Direct current never passes zero, so our 1000 V breaker has to chop its arc into many short ones. Each of the two poles gets a stack of 24 plates at 2 mm pitch, which with the conductors above and below makes 25 gaps. Design the plate.

Datum, in mm: the middle of the closed contact, x pointing away from the arm's pivot. The arm is 3 thick, with a tip 4 wide. It swings up through the middle of the stack and reaches x 5.9. A partition stands at x −11 and an insulating shield at x 19.1. Two insulating cheeks, 1.5 thick and 28 apart, carry the plates; outside them there is 0.8 to the chamber wall.

The arc must be drawn in at 63 A as well as at 20 kA, with current in either direction and no magnets. With 48 per breaker, that is 1.44 million a year.

Steel attracts an arc whichever way the current flows, so the plate is mild steel, 0.8 mm thick and nickel plated against rust. At 2 mm pitch that leaves gaps of 1.2 mm. Fifty gaps at 25 to 30 V give 1250 to 1500 V, above the supply.

The plate is 28 × 28 mm with a notch for the arm. The notch narrows from 11.2 to 7.2 mm, which leaves 2.1 mm on each side of the arm and 1.6 mm on each side of its tip. The closer the steel, the harder it pulls, and that matters most at 63 A. The notch ends about 5 mm beyond the arm's nose and off centre. Every other plate is turned over, so these ends alternate.

Two tabs on each side, 4 mm wide, pass through the cheeks and are spread behind them. They are offset from side to side. Turned-over plates therefore use other places in the cheek, and its slots don't crowd together.

At 1.44 million a year, the plate pays for its own blanking die.

CAD program (build123d, mm):

```python
"""Splitter plate. Every other plate is turned over, so that tabs and notches are staggered. The narrow notch draws the arc in, at load current too.

The origin lies at mid-thickness, at x 7 from the middle of the closed contact; Y points up, the way the arm opens.
"""

from build123d import *

FIBRE_T = 1.5
PLATE_T = 0.8
PLATE_ENDS = (-16, 12)
PLATE_W = 28
TAB_W, TAB_XS = 4, (-9, 3)  # on one side, and mirrored on the other
CUT = Mode.SUBTRACT


def to_front(y):
    """Plan at height y, (X, -Z), facing up, the way the arm opens."""
    return Plane((0, y, 0), x_dir=(1, 0, 0), z_dir=(0, 1, 0))


def span(x0, x1, y0, y1, mode=Mode.ADD):
    with Locations(((x0 + x1) / 2, (y0 + y1) / 2)):
        Rectangle(abs(x1 - x0), abs(y1 - y0), mode=mode)


def rounded(*corners):
    """Outline through corners (x, y, radius)."""
    with BuildSketch() as outline:
        Polygon(*[corner[:2] for corner in corners], align=None)
        for x, y, radius in corners:
            if radius:
                fillet(outline.vertices().sort_by_distance((x, y, 0))[0], radius)
    return outline.sketch


def tab_places(z):
    return [(side * x, side * z) for side in (-1, 1) for x in TAB_XS]


staked = True

behind = PLATE_W / 2 + FIBRE_T
with BuildPart() as plate:
    with BuildSketch(to_front(0)):
        span(*PLATE_ENDS, -PLATE_W / 2, PLATE_W / 2)
        fillet(vertices(), 0.8)
        with Locations(tab_places(behind - 2 + (0 if staked else 0.6))):
            Rectangle(TAB_W, 4)
        if staked:  # spread behind the cheeks
            with Locations(tab_places(behind + 0.25)):
                Rectangle(TAB_W * 1.2, 0.5)
        add(rounded((-17, -6, 0), (-11, -3.6, 5), (0, -3.6, 3), (4.5, 2, 1), (0, 3.6, 3), (-11, 3.6, 5), (-17, 6, 0)), mode=CUT)
    extrude(amount=PLATE_T / 2, both=True)

result = plate.part
```
